A wall-mounted heater's folded housing is open towards the panel. This part closes it and ties its four free walls together. Need: 4,000 a year.

Distances run forwards from the panel; heights count from the housing's middle.

1. The opening is 98.6 wide and 108.1 high inside.
2. M3 screws come through the walls 9.5 from the panel: two in each side at 45 up and down, one centrally in top and bottom. Nobody can reach inside to hold a nut.
3. Only the housing may bear on the panel.
4. An inner shelf's rear edge is 2.5 from the panel, and its side lugs begin at 15.
5. The shelf's foot, 32 wide, stands on the floor from 12 to 13.5. It has a central arch 19 wide and 6 high.
6. The part must be earthed through its screws. The air is dry.

Six screws parallel to the opening call for flanges with captive threads, so the part becomes a shallow tray. It is punched and folded from 1.5 mm aluminium 5052-H32, then only deburred: bare metal carries the earth connection.

Outside it measures 98 × 107.5 mm, 0.3 mm less than the opening on each side. Fitted 0.5 mm in from the panel, its inner face lies at 2 mm, just clear of the shelf.

The side flanges are 14 mm deep and end at 14.5, short of the shelf's lugs. Their 4.2 mm holes take M3 clinch nuts. Top and bottom flanges are only 9 mm deep, so they stop at 9.5, before the foot. A nut needs more metal than that, so a lug 15 mm wide continues to 14 mm at the middle and passes under the foot's arch with 2 mm each side. Top and bottom are alike, so the tray fits either way up.

The part in CadQuery (millimetres):

```python
"""Back plate. Origin: the middle of its rear face, 0.5 mm forwards of the panel. Forwards is -Y, up is +Z."""

import math

import cadquery as cq

WIDTH = 101.6
HEIGHT = 111.1
OVER_EARS = 139.7
MID = OVER_EARS / 2  # height of the housing's middle
T, BEND_R = 1.5, 1.5  # sheet and inside radius
FOLD = T + BEND_R
FIT = 0.3  # a side, where one folded piece nests in another
BACK_W, BACK_H = WIDTH - 2 * (T + FIT), HEIGHT - 2 * (T + FIT)
BACK_Y = -0.5  # set in, so that only the housing bears on the panel
BACK_FLANGE, BACK_RELIEF = 14, 1
BACK_LIP, BACK_LUG_W = 9, 15  # the end flanges are cut down beside their screws, clear of the shelf's foot
BACK_SCREW_Y, BACK_SCREW_Z = -9.5, 45
CLINCH = {3: (4.2, 6.3, 1.5), 4: (5.4, 7.9, 2)}  # self-clinching nuts by thread: hole, body, height
M3_HOLE = CLINCH[3][0]


def flange(root, toward, up, length, height, t=T, r=BEND_R):
    """A square bend with its leg. It starts at root, on the sheet's outer face."""
    plane = cq.Plane(origin=root, xDir=toward, normal=cq.Vector(toward).cross(cq.Vector(up)))
    outer = r + t
    c = math.sqrt(0.5)
    return (
        cq.Workplane(plane)
        .moveTo(0, 0)
        .threePointArc((outer * c, outer - outer * c), (outer, outer))
        .lineTo(outer, height)
        .lineTo(r, height)
        .lineTo(r, outer)
        .threePointArc((r * c, outer - r * c), (0, t))
        .close()
        .extrude(length / 2, both=True)
    )


# A shallow tray that ties the housing's four walls together
flat_w, flat_h = BACK_W - 2 * FOLD, BACK_H - 2 * FOLD
end_l, side_l = flat_w - 2 * BACK_RELIEF, flat_h - 2 * BACK_RELIEF
plate = (
    cq.Workplane("XZ")
    .rect(flat_w, side_l)
    .extrude(T)
    .union(cq.Workplane("XZ").rect(end_l, flat_h).extrude(T))
)
for s in (-1, 1):
    plate = plate.union(flange((s * flat_w / 2, 0, 0), (s, 0, 0), (0, -1, 0), side_l, BACK_FLANGE))
    for length, height in ((end_l, BACK_LIP), (BACK_LUG_W, BACK_FLANGE)):
        plate = plate.union(flange((0, 0, s * flat_h / 2), (0, 0, s), (0, -1, 0), length, height))

screw_y = BACK_SCREW_Y - BACK_Y
side_holes = (
    cq.Workplane("YZ")
    .pushPoints([(screw_y, -BACK_SCREW_Z), (screw_y, BACK_SCREW_Z)])
    .circle(M3_HOLE / 2)
    .extrude(MID, both=True)
)
end_holes = cq.Workplane("XY").center(0, screw_y).circle(M3_HOLE / 2).extrude(MID, both=True)
plate = plate.cut(side_holes).cut(end_holes)

result = plate
```
